This plate carries the hand tiller of a pallet truck on two chassis columns. Datum: swivel axis at the column tops, x forward.

- Columns, 12 thick: y ±105, x −142 to 8; M6 threads at x −122 and −17.
- Tiller housing: 60 mm diameter, passes through on the axis; four M6 on a 74 circle, at 45°.
- Sensor below: M4 at (0, ±42).
- M5 standoffs: (−132, ±27), (−72, ±100), (−19, ±90), (36, ±70).
- Plug block: M4 at (−106, ±80), (−70, ±80).
- Cover: two horizontal M6 at x 67, y ±45, z 5.
- Swivel stops stand on top at y ±47 to ±57, x −46 to −10.
- Leads: a 16 mm bush at (0, −70); three leads, up to 12 mm thick, rise behind x −118 between y 60 and 92. Others hang beyond y ±125.

A 300 N hand pull acts 475 mm up. Indoors; 200 a year.

Everything here meets one flat level, so a single plate of 10 mm S235 does it, laser cut, drilled and tapped. The stops can be welded to it.

The pull gives 300 x 0.465 = 140 N m at the top face. A sideways pull splits this between the two columns. Across the housing's hole 149 mm of plate remain, so 70 N m / 2.5 cm³ gives 28 MPa. Thread decides the thickness instead: 10 mm holds M6 without nuts, and leaves 2 mm of steel on each side of the cover's screws in the front edge.

The plate is 236 wide, which covers the columns and stays clear of the hanging leads. The front corners are rounded to R60. An open notch in the rear edge lets the three rising leads be laid in sideways, plugs and all.

The part in FreeCAD (millimetres):

```python
"""Tiller plate. The swivel axis stands at x = 322, y = 0, and the column tops lie at z = 570."""

import math
import FreeCAD as App
import Part
from FreeCAD import Vector

CLEAR = {3: 3.4, 4: 4.5, 5: 5.5, 6: 6.6, 8: 9, 10: 11, 12: 13.5}  # ISO 273 clearance holes


def polar(r, angle, centre=(0, 0)):
    return centre[0] + r * math.cos(math.radians(angle)), centre[1] + r * math.sin(math.radians(angle))


def circle_of(d, count, start=0):
    return [polar(d / 2, start + 360 * k / count) for k in range(count)]


def grid(us, vs):
    return [(u, v) for u in us for v in vs]


GUIDE_Y = 105
LEAD_D = 16
COLUMN_TOP = 570
COLUMN_SCREWS = (200, 305)
PLUG_BLOCK, TILLER_LEAD = (0, 234, 184, 24, 26), (322, -70)  # y, x and size on the tiller plate, with 70 free over its plugs; a hole in the plate
COVER_X = 175
TILLER_PLATE_X = 389
COVER_SCREWS = grid((-45, 45), (COLUMN_TOP + 5,))
DECK_POSTS = {90: [*grid((250,), (-100, 100)), *grid((190,), (-27, 27))], 35: [*grid((358,), (-70, 70)), *grid((303,), (-90, 90))]}  # standoffs by length
SWIVEL_X = 322
TILLER_PLATE_T = 10
HOUSING_D = 60
HOUSING_SCREWS = circle_of(74, 4, 45)
TILLER_PLATE_TOP = COLUMN_TOP + TILLER_PLATE_T
ANGLE_SENSOR_SCREWS = grid((0,), (-42, 42))


def upright_edges(shape, x):
    """The edges along z at x."""
    return [e for e in shape.Edges if e.BoundBox.ZLength > 1 and abs(e.CenterOfMass.x - x) < 0.01]


def block(x0, x1, y0, y1, z0, z1, r0=0, r1=0):
    """A box with its upright edges rounded by r0 at x0 and by r1 at x1."""
    shape = Part.makeBox(x1 - x0, y1 - y0, z1 - z0, Vector(x0, y0, z0))
    for x, r in ((x0, r0), (x1, r1)):
        if r:
            shape = shape.makeFillet(r, upright_edges(shape, x))
    return shape


def holes(d, places, start, end):
    """Cylinders along z at places (x, y)."""
    return [Part.makeCylinder(d / 2, end - start, Vector(x, y, start)) for x, y in places]


def around(centre, places):
    return [(centre[0] + u, centre[1] + v) for u, v in places]


def unit_screws(unit):
    """The four ears of a boxed unit."""
    return around(unit, grid((12 - unit[2] / 2, unit[2] / 2 - 12), (-unit[3] / 2 - 6, unit[3] / 2 + 6)))


plate = block(COVER_X + 5, TILLER_PLATE_X, -118, 118, COLUMN_TOP, TILLER_PLATE_TOP, 8, 60)

cuts = [Part.makeCylinder(3, 14, Vector(TILLER_PLATE_X - 14, y, z), Vector(1, 0, 0)) for y, z in COVER_SCREWS]
cuts += holes(HOUSING_D + 0.3, [(SWIVEL_X, 0)], COLUMN_TOP, TILLER_PLATE_TOP)
cuts.append(block(COVER_X - 20, COVER_X + 29, 60, 92, COLUMN_TOP, TILLER_PLATE_TOP, 10, 10))  # cable way
cuts += holes(LEAD_D, [TILLER_LEAD], COLUMN_TOP, TILLER_PLATE_TOP)
cuts += holes(4, [p[::-1] for p in unit_screws(PLUG_BLOCK)], COLUMN_TOP, TILLER_PLATE_TOP)
cuts += holes(CLEAR[6], grid(COLUMN_SCREWS, (-GUIDE_Y, GUIDE_Y)), COLUMN_TOP, TILLER_PLATE_TOP)
cuts += holes(6, around((SWIVEL_X, 0), HOUSING_SCREWS), COLUMN_TOP, TILLER_PLATE_TOP)
cuts += holes(5, sum(DECK_POSTS.values(), []), COLUMN_TOP, TILLER_PLATE_TOP)
cuts += holes(4, around((SWIVEL_X, 0), ANGLE_SENSOR_SCREWS), COLUMN_TOP, TILLER_PLATE_TOP)

for tool in cuts:
    plate = plate.cut(tool)

result = plate.removeSplitter()
Part.show(result)
```
